A jewelry box needs a gold-coloured finger grip on its lid and another on its drawer, 40,000 a year in all, and one shape should serve both. Each sits on a flat 6 mm wall and is held from behind by two M3 screws, 14 mm apart, that run into threaded bosses 4.2 mm in diameter and 4 mm long; the screws lie 9 mm above the lid's lower edge, on a lid front 24.5 mm high, and 11 mm below the drawer front's top edge. A finger lifts the lid from below with about 1.5 N and draws the drawer from below and behind with up to 5 N, or 20 N in a careless tug; the grip may stand out 12 mm at most, and no screw may show.

Lifting needs a ledge and drawing needs a hook. A U of sheet steel is both: fold down on the lid, fold up on the drawer.

I take DC01, 1.2 mm thick. The leaves are half-rounds of 20 mm radius, so the grip is 40 mm wide and 20 mm high and fits the lid front. It stands out 10 mm, with 7.6 mm between the leaves for a fingertip. A 20 N tug at the outer leaf's tip gives 20 x 19.4 / (40 x 1.2² / 6) = 40 MPa at the fold, far below yield.

Sheet this thin holds little more than two turns of an M3 thread, so the rear leaf has two 4.2 mm holes for the pressed-in bosses. They are 9 mm from the fold, clear of the bend. The front leaf stays whole.

At 40,000 a year a progressive die pierces, trims and bends the piece. The inside bend radius is 1.8 mm, one and a half thicknesses. Tumbling dulls the edges before the gold paint.

The part in CadQuery (millimetres):

```python
"""Pull. A U with half-round leaves: the fold lies on z = 0, the rear leaf's back on y = 0."""

import cadquery as cq

PULL_R, PULL_DEPTH, PULL_T, PULL_BEND = 20, 10, 1.2, 1.8
PULL_HOLES, PULL_HOLE_UP = (-7, 7), 9
BOSS_D = 4.2

inside = (
    cq.Workplane(origin=(0, -PULL_DEPTH / 2, PULL_R))
    .box(2 * PULL_R, PULL_DEPTH - 2 * PULL_T, 2 * (PULL_R - PULL_T))
    .edges("|X")
    .fillet(PULL_BEND)
)
outline = cq.Workplane("XZ").circle(PULL_R).extrude(PULL_DEPTH)
holes = (
    cq.Workplane("XZ", origin=(0, 0, PULL_HOLE_UP))
    .pushPoints([(x, 0) for x in PULL_HOLES])
    .circle(BOSS_D / 2)
    .extrude(PULL_T)
)

result = (
    cq.Workplane(origin=(0, -PULL_DEPTH / 2, PULL_R))
    .box(2 * PULL_R, PULL_DEPTH, 2 * PULL_R)
    .edges("|X")
    .fillet(PULL_BEND + PULL_T)
    .cut(inside)
    .intersect(outline)
    .cut(holes)
)
```
